- Closes the cell box in the underside of a toy's remote. By the toy standard it opens only with a tool, and the screw must stay on it.
- Datum: the underside (z 0, inward positive) and the remote's long centreline (y).
- Recess: 24.1 mm wide, from y −24.15 to 38.85, 1.4 mm deep.
- At the −y end a 7.6 mm wide slot, from y −24.15 to −21.45, opens into the shell; beyond it the shell's inner face is at z 3.
- Two AAA cells lie above, their lowest line at z 1.65, or 1.55 with cells of the full 10.5 mm that their standard allows.
- Screw: M2 with a 1.4 mm neck and a head 3.5 × 1.3 mm. It enters a threaded insert at (0, 34.2) that starts at z 5.8. The shell has a pocket 3 mm deep there, 5.9 mm wide and from y 31.25 to 38.35, and above it a slot in which the loosened thread can move sideways.
- Opened by parents, many times; 100,000 a year.

One screw is quicker than two, so the other end hooks in. The hook is 7 mm wide and reaches 1 mm past the door's edge, 0.2 mm above the shell's inner face. To open, the door slides 1.1 mm along the remote and drops out. The plate is 61.5 mm long in a 63 mm recess, which gives room for that slide.

The screw is kept by a lip 1.2 mm thick with a 1.65 mm hole. The M2 thread is driven through it once and cuts its way. After that the 1.4 mm neck turns free in the hole, and the thread cannot fall back out. A 5.6 mm boss, 3 mm deep in all, carries the lip and sinks the head 0.5 mm below the surface.

ABS matches a hand-held shell and stands repeated opening. The plate is 1.4 mm thick, flush outside and just clear of the cells. The mould's outer half reaches under the hook past the door's edge, so it needs no slide.

The model, in CadQuery:

```python
"""Cell door."""

import cadquery as cq

DRAFT = 1
LIP_HOLE = 1.65
LIP_T = 1.2
HOOK_W, HOOK_REACH, HOOK_GAP = 7, 1, 0.2
SHELL = 1.6
LID_W, LID_Y, LID_T, LID_SCREW, LID_WELL = 23.8, (-24, 37.5), 1.4, (0, 34.2), 3

near, hook = LID_Y[0], LID_T + SHELL + HOOK_GAP

lid = (
    cq.Workplane("XY", origin=(0, sum(LID_Y) / 2, LID_T))
    .placeSketch(cq.Sketch().rect(LID_W, LID_Y[1] - near).vertices().fillet(1.9))
    .extrude(-LID_T, taper=2)
)

boss = (
    cq.Workplane("XY", origin=(*LID_SCREW, LID_T))
    .circle(5.6 / 2)
    .extrude(LID_WELL - LID_T, taper=DRAFT)
)

catch = (
    cq.Workplane("YZ")
    .polyline([(near + 1.2, LID_T), (near, LID_T), (near, hook), (near - HOOK_REACH + 0.3, hook),
               (near - HOOK_REACH, hook + 0.25), (near - HOOK_REACH, hook + 1.1), (near + 1.15, hook + 1.1)])
    .close()
    .extrude(HOOK_W / 2, both=True)
)

well = (
    cq.Workplane("XZ", origin=(*LID_SCREW, 0))
    .polyline([(0, 0), (2, 0), (1.9, LID_WELL - LIP_T), (LIP_HOLE / 2, LID_WELL - LIP_T),
               (LIP_HOLE / 2, LID_WELL), (0, LID_WELL)])
    .close()
    .revolve(360, (0, 0), (0, 1))
)

door = lid.union(boss).union(catch).cut(well)

result = door
```
